A doorknob must return to centre from 90° either way, and each of its two ends has one spring for this, ten a year in all. The spring sits round a turning hub of 20 mm, in a space 11.5 mm long behind a 22 mm bead that it must slip over, and inside a driving wall of 15.3 mm inner radius. Two fixed posts, 9 mm across, stand 26 mm from the axis on a level line through it; the wall's ends lift one side of the spring from below while the other side stays on its post. At centre it must hold with at least 0.07 N m, at 90° it may resist with no more than 0.4 N m, and it works indoors.

A torsion spring with two straight legs works both ways: each leg rests on a post, and whichever is lifted winds the coil tighter.

The mean diameter of 24 mm in 1.5 mm wire leaves 22.5 mm inside, enough to pass the bead. With 4.23 turns the rate is 206,000 × 1.5⁴/(64 × 24 × 4.23) = 160 N mm per radian. It is fitted with 30° of preload, which gives 0.08 N m at centre and 0.34 N m at 90°. The model shows it fitted, at centre; wound to that shape, it would not hold there at all. It must be wound to its free shape, which has 4.15 turns of 24.5 mm mean diameter and each leg 15° lower than drawn. Bending stress then reaches about 1,060 MPa, a normal level for spring wire.

A quarter turn closes the coil to 21.2 mm inside, still clear of the hub. At 2 mm pitch the coil is 10 mm long and its turns do not rub.

The legs leave at a tangent and meet the posts after 19.5 mm; 23 mm leaves some to spare. The spring is wound from wire, phosphated and oiled.

The model, in FreeCAD:

```python
"""Knob spring, as fitted at centre with 30° of preload, not in its free shape. The hub turns about z, and y points up."""

from math import asin, cos, degrees, radians, sin

import FreeCAD as App
import Part
from FreeCAD import Vector

ROSE_SCREW_X = 26
STUMP_D = 9
COIL_R = 12
COIL_WIRE = 1.5
COIL_TURNS = 4
COIL_PITCH = 2
COIL_LEG = 23
COIL_Z = -10
COIL_LEAN = degrees(asin((COIL_R + (STUMP_D + COIL_WIRE) / 2) / ROSE_SCREW_X))
COIL_ANGLE = 360 * COIL_TURNS + 2 * COIL_LEAN


def polar(r, angle):
    return r * cos(radians(angle)), r * sin(radians(angle))


COIL_START = -90 - COIL_LEAN  # the coil runs anticlockwise from here


def leg_point(side, along):
    """A point by the spring's leg on that side, which leaves the coil at a tangent."""
    (x, y), (dx, dy) = polar(COIL_R, COIL_LEAN - 90), polar(along, COIL_LEAN)
    return side * (x + dx), y + dy


def coil_path():
    coil = Part.makeHelix(COIL_PITCH, COIL_PITCH * COIL_ANGLE / 360, COIL_R)
    coil.Placement = App.Placement(Vector(0, 0, COIL_Z), App.Rotation(Vector(0, 0, 1), COIL_START))
    start, end = sorted((coil.Vertexes[0].Point, coil.Vertexes[-1].Point), key=lambda p: p.z)
    leg_in = Part.makeLine(Vector(*leg_point(-1, COIL_LEG), start.z), start)
    leg_out = Part.makeLine(end, Vector(*leg_point(1, COIL_LEG), end.z))
    return Part.Wire([leg_in, *coil.Edges, leg_out])


path = coil_path()
leg_end = Vector(*leg_point(-1, COIL_LEG), COIL_Z)
leg_direction = Vector(*leg_point(-1, 0), COIL_Z) - leg_end
profile = Part.Wire(Part.Circle(leg_end, leg_direction, COIL_WIRE / 2).toShape())
spring = path.makePipeShell([profile], True, False)

result = spring
Part.show(result)
```
